This pin locks a coil housing to a ring. Distances in mm along its axis, outwards from the inner face of the housing's side plate:

- Side plate: to 12.7, bore 10.
- Ring: face at 14.1; recess 19 wide to 20.5; neck 7.94 wide to 23.7; open channel to 37.95; then index holes, 6.55 diameter, 5.3 deep.
- Guide block: bore 6.6, from -60.5 to -22.4.
- Spring, 9.2 inside and 11 outside, between the block and the pin: 19.2 long at rest. It pushes outwards with 4 to 8 N and needs a seat; the side plate limits its push.
- Release tab: hole 6.0, from -76.5 to -63.8, to be joined for good.
- Stroke: 8.9 inwards. The pin must then be free of the holes but still guided.
- Load: 110 N sideways at the index hole.
- Non-magnetic; 20 a year.

The sideways load acts far outside the side plate, so the pin is as thick as each opening allows. It is 9.85 mm through the plate and into the recess, then tapers to 7.5 mm to pass the neck and cross the channel. Only the last 6.35 mm is thinned to 6.35 mm for the index hole. At the root of the 7.5 mm length, 20.7 mm from the load, 110 N gives 55 MPa. Acetal yields near 65, so the pin holds, though not with much to spare.

At rest 5.2 mm stands in the hole; drawn back, the tip clears it by 3.7 mm. A collar, 12.7 mm in diameter, seats the spring and stops against the side plate.

The inner length is 6.35 mm for the block. Its end is knurled to 6.08 mm and pressed into the tab. The pin is turned from rod, supported because it is 120 mm long, with 0.6 mm chamfers that lead it into the holes.

The model, in FreeCAD:

```python
"""Lock pin. Z runs outwards from the middle of the housing's length; the inner face of the side plate is at z = 96.84."""

import FreeCAD as App
import Part
from FreeCAD import Vector

IN = 25.4
PLAY, PRESS = 0.15, 0.08  # between sliding faces; interference of the press fits
HOLDER_L = 8.625 * IN
FRAME_T = 0.5 * IN
BAR_L = HOLDER_L - 2 * FRAME_T
PIN_D = 6.35
COLLAR_D = 0.5 * IN
COLLAR_T = 0.125 * IN
PIN_OUT, TIP_L, NOSE_D = 1.2 * IN, 0.25 * IN, 7.5  # stouter where it spans the channel
JOURNAL_BORE, JOURNAL_OUT, TAPER_L = 10, 6, 1.2  # and stouter again through the side plate and into the ring's recess
SPIGOT_D = 6  # the pin's knurled end, pressed flush into the tab's stem
PIN_CHAMFER = 0.6  # leads the pin into an index hole
STEM_Z = 0.8 * IN
STEM_L = 0.5 * IN

PIN_SHOULDER, PIN_TIP = STEM_Z + STEM_L, HOLDER_L / 2 + PIN_OUT
JOURNAL_D, JOURNAL_END = JOURNAL_BORE - PLAY, HOLDER_L / 2 + JOURNAL_OUT

profile = [
    (0, STEM_Z),
    ((SPIGOT_D + PRESS) / 2 - PIN_CHAMFER, STEM_Z),
    ((SPIGOT_D + PRESS) / 2, STEM_Z + PIN_CHAMFER),
    ((SPIGOT_D + PRESS) / 2, PIN_SHOULDER),
    (PIN_D / 2, PIN_SHOULDER),
    (PIN_D / 2, BAR_L / 2 - COLLAR_T),
    (COLLAR_D / 2, BAR_L / 2 - COLLAR_T),
    (COLLAR_D / 2, BAR_L / 2),
    (JOURNAL_D / 2, BAR_L / 2),
    (JOURNAL_D / 2, JOURNAL_END),
    (NOSE_D / 2, JOURNAL_END + TAPER_L),
    (NOSE_D / 2, PIN_TIP - TIP_L),
    (PIN_D / 2, PIN_TIP - TIP_L),
    (PIN_D / 2, PIN_TIP - PIN_CHAMFER),
    (PIN_D / 2 - PIN_CHAMFER, PIN_TIP),
    (0, PIN_TIP),
    (0, STEM_Z),
]
face = Part.Face(Part.makePolygon([Vector(r, 0, z) for r, z in profile]))
result = face.revolve(Vector(0, 0, 0), Vector(0, 0, 1), 360)
Part.show(result)
```
